Our Earth link, in X and Ka band (down to a wavelength of about 9.4 mm), needs a main reflector with an aperture of at least 2.3 m. One a year.

Datum: the hub's front face, on the beam's axis. The reflector's focus must lie 897 mm ahead of it. A horn with a flange of 110 mm sits on the hub, and a diplexer with a like flange lies on the hub's back; four M5 screws on a circle of 90 clamp both. Their round guide, 26 mm wide, runs on through the hub's hole. Behind, a support ring is bonded on a band about 50 mm wide round a radius of 734.5 mm. Six struts stand in front on the same radius, every 60° from 0°, one M5 screw each. Six M8 screws behind the reflector, at radius 580 and 35 mm to either side of 90°, 210° and 330°, must be reached from the front.

It sees 15 g at launch, then sunlight and vacuum.

A shallow round shell in a single copy is work for metal spinning: one block and no press tool. I use 5052-H32 sheet, 1.5 mm thick, painted white. The hub stays bare under both flanges and in its hole, since paint there would break the guide's conducting wall. The blank is about 2.75 m across, wider than stock sheet, so it is butt-welded from two widths, and the seam is dressed flush before spinning.

The shell is 2.55 m across. A flat hub of radius 100 carries the horn. From there the paraboloid, of focal length 900 mm, rises 449 mm to the rim. It is made of 25 straight bands, each 47 mm wide in radius. A band departs from the true curve by at most 47²/(8 x 1,800) = 0.15 mm, or a sixtieth of the shortest wavelength. The spinning's own error will be larger and must be measured. The strut screws sit in the middle of a band, so the metal is straight there along the radius.

A lip turned 30 mm forward stiffens the thin rim. Six 16 mm holes let a driver through to the M8 screws behind.

The hole in the hub is bored to 26 mm, in line with the guide. At 30 mm it would leave a groove 2 mm deep round the guide. That is close to a quarter of the shortest wavelength, 2.35 mm, so the groove would reflect and scatter part of the Ka-band wave. The M5 screws have play in their holes, so a close-fitting plug, put in through the horn, lines up the three bores while they are tightened. The dish weighs about 24 kg.

The model, in CadQuery:

```python
"""Dish."""

import math
import cadquery as cq

CLEAR = {3: 3.4, 4: 4.5, 5: 5.5, 8: 9}
DISH_R = 1275
DISH_FOCUS = 900
DISH_HUB_R = 100
DISH_T = 1.5
DISH_BANDS, DISH_BOLT_BAND = 25, 13  # the paraboloid is spun in straight bands
DISH = [(r, (r * r - DISH_HUB_R**2) / (4 * DISH_FOCUS)) for r in (DISH_HUB_R + k * (DISH_R - DISH_HUB_R) / DISH_BANDS for k in range(DISH_BANDS + 1))]
DISH_LIP, DISH_BEND = 30, 8  # the lip stiffens the rim
DISH_BOLT = (cq.Vector(*DISH[DISH_BOLT_BAND]) + cq.Vector(*DISH[DISH_BOLT_BAND + 1])) * 0.5
DISH_SLOPE = math.degrees(math.atan(DISH_BOLT.x / (2 * DISH_FOCUS)))
DISH_LEGS = (90, 210, 330)
STRUT_SPREAD = 30
BIPOD_R = 580
BIPOD_SCREW = 35
DISH_ACCESS = 16
HORN_THROAT = 26
HORN_BOLT_R = 45
DISH_MANDREL = [(HORN_THROAT / 2, 0), *DISH, (DISH_R, DISH[-1][1] + DISH_LIP)]  # the hub's hole is part of the guide, and flush with it


def beside(points, by):
    """The line that runs by mm to the right of a line through these points."""
    line = [cq.Vector(*p) for p in points]
    sides = [cq.Vector((b - a).y, -(b - a).x).normalized() for a, b in zip(line, line[1:])]
    return [(p + (a + b) * (by / (1 + a.dot(b)))).toTuple()[:2] for p, a, b in zip(line, sides[:1] + sides, sides + sides[-1:])]


def spun(mandrel, t, radius):
    """A shell that lies outside this mandrel line, with that inside radius at the bend to its lip."""
    outside = beside(mandrel, t)
    section = (
        cq.Sketch()
        .polygon([*outside, *mandrel[::-1], outside[0]])
        .vertices(cq.selectors.NearestToPointSelector((*mandrel[-2], 0)))
        .fillet(radius)
        .reset()
        .vertices(cq.selectors.NearestToPointSelector((*outside[-2], 0)))
        .fillet(radius + t)
        .reset()
    )
    return cq.Workplane("XZ").placeSketch(section).revolve(360, (0, 0, 0), (0, 1, 0))


BIPOD_SCREWS = [(BIPOD_R, -BIPOD_SCREW), (BIPOD_R, BIPOD_SCREW)]

# on the dish's front, square to it
strut_hole = (
    cq.Workplane("XY")
    .circle(CLEAR[5] / 2)
    .extrude(5, both=True)
    .rotate((0, 0, 0), (0, 1, 0), -DISH_SLOPE)
    .translate((DISH_BOLT.x, 0, DISH_BOLT.y))
)
access_holes = cq.Workplane("XY").pushPoints(BIPOD_SCREWS).circle(DISH_ACCESS / 2).extrude(DISH[-1][1])
horn_holes = cq.Workplane("XY").polarArray(HORN_BOLT_R, 45, 360, 4).circle(CLEAR[5] / 2).extrude(2 * DISH_T, both=True)

dish = spun(DISH_MANDREL, DISH_T, DISH_BEND).cut(horn_holes)
for a in DISH_LEGS:
    dish = dish.cut(access_holes.rotate((0, 0, 0), (0, 0, 1), a))
    for s in (-1, 1):
        dish = dish.cut(strut_hole.rotate((0, 0, 0), (0, 0, 1), a + s * STRUT_SPREAD))

result = dish
```
